Each clamp has three M6 steel screws turned by finger and thumb, and all three take the same grip.

- Datum: the face where the 6 mm shank enters the grip. Above it the screw has a round shoulder, 8 mm across and 3.5 mm high, then a hexagon 10 mm across flats and 4 mm high.
- The grip is fixed to the screw for good, and must not turn on it or pull off.
- Torque: 1 N m by a firm hand, often wet.
- The screws run into metal bosses 11.5 and 14 mm across. Fingers must keep clear of them when a screw is fully in.
- Water, 70% ethanol, up to 100 °C.
- Yearly quantity: 60,000.

Moulding the knob straight over the screw's head saves a fixing and an assembly step on 60,000 pieces. Polypropylene stands ethanol and the warmth, and shrinks onto the steel. The hexagon carries the torque, and the 3.5 mm of plastic under it stops the knob pulling off.

At 23.5 mm diameter, 1 N m takes 1000 / 23.5 = 43 N from finger and thumb. Twenty shallow flutes, 0.5 mm deep, give wet fingers a hold.

The rim starts 4 mm above the datum, on a 13.5 mm hub, so fingertips stay clear of the metal boss. The top is dished 2.5 mm deep over 18 mm. This leaves 1.5 mm of plastic over the hexagon, where a full top would be a thick lump that sinks. Outer walls and flutes have 2° of draft and the dish 10°, with the parting just above the rim's lower edge.

CAD program (CadQuery, mm):

```python
"""Knob."""

from math import cos, radians, tan
import cadquery as cq

DRAFT = 2
EDGE = 0.8
KNOB_D, KNOB_HEIGHT, HUB_D, HUB_HEIGHT = 23.5, 11.5, 13.5, 4
KNOB_PARTING = HUB_HEIGHT + EDGE
DISH_D = 18
DISH_DEPTH, DISH_DRAFT = 2.5, 10
FLUTES, FLUTE_R, FLUTE_DEPTH = 20, 2, 0.5
HEAD_AF, HEAD_HEIGHT, HEAD_SEAT = 10, 4, 3.5
SHOULDER_D = 8


def slope(angle):
    return tan(radians(angle))


def make_screw_pocket():
    return (
        cq.Workplane("XY")
        .circle(SHOULDER_D / 2)
        .extrude(HEAD_SEAT)
        .faces(">Z")
        .workplane(origin=(0, 0, HEAD_SEAT))
        .polygon(6, HEAD_AF / cos(radians(30)))
        .extrude(HEAD_HEIGHT)
    )


def knob_body():
    r, hub, dish, lean = KNOB_D / 2, HUB_D / 2, DISH_D / 2, slope(DRAFT)
    floor = KNOB_HEIGHT - DISH_DEPTH
    section = (
        cq.Sketch()
        .polygon([
            (0, 0),
            (hub - HUB_HEIGHT * lean, 0),
            (hub, HUB_HEIGHT),
            (r, HUB_HEIGHT),
            (r - (KNOB_HEIGHT - HUB_HEIGHT) * lean, KNOB_HEIGHT),
            (dish, KNOB_HEIGHT),
            (dish - DISH_DEPTH * slope(DISH_DRAFT), floor),
            (0, floor),
            (0, 0),
        ])
        .vertices("not <X")
        .fillet(EDGE)
        .reset()
    )
    knob = cq.Workplane("XZ").placeSketch(section).revolve(360, (0, 0, 0), (0, 1, 0))

    # each flute widens both ways from the parting plane
    flute_end = FLUTE_R + KNOB_HEIGHT * lean
    flute = (
        cq.Workplane("XZ")
        .polyline([(0, -KNOB_HEIGHT), (flute_end, -KNOB_HEIGHT), (FLUTE_R, 0), (flute_end, KNOB_HEIGHT), (0, KNOB_HEIGHT)])
        .close()
        .revolve(360, (0, 0, 0), (0, 1, 0))
        .val()
    )
    flutes = (
        cq.Workplane("XY", origin=(0, 0, KNOB_PARTING))
        .polarArray(r + FLUTE_R - FLUTE_DEPTH, 180 / FLUTES, 360, FLUTES)
        .eachpoint(lambda loc: flute.moved(loc), useLocalCoordinates=True)
    )
    return knob.cut(flutes)


result = knob_body().cut(make_screw_pocket())
```
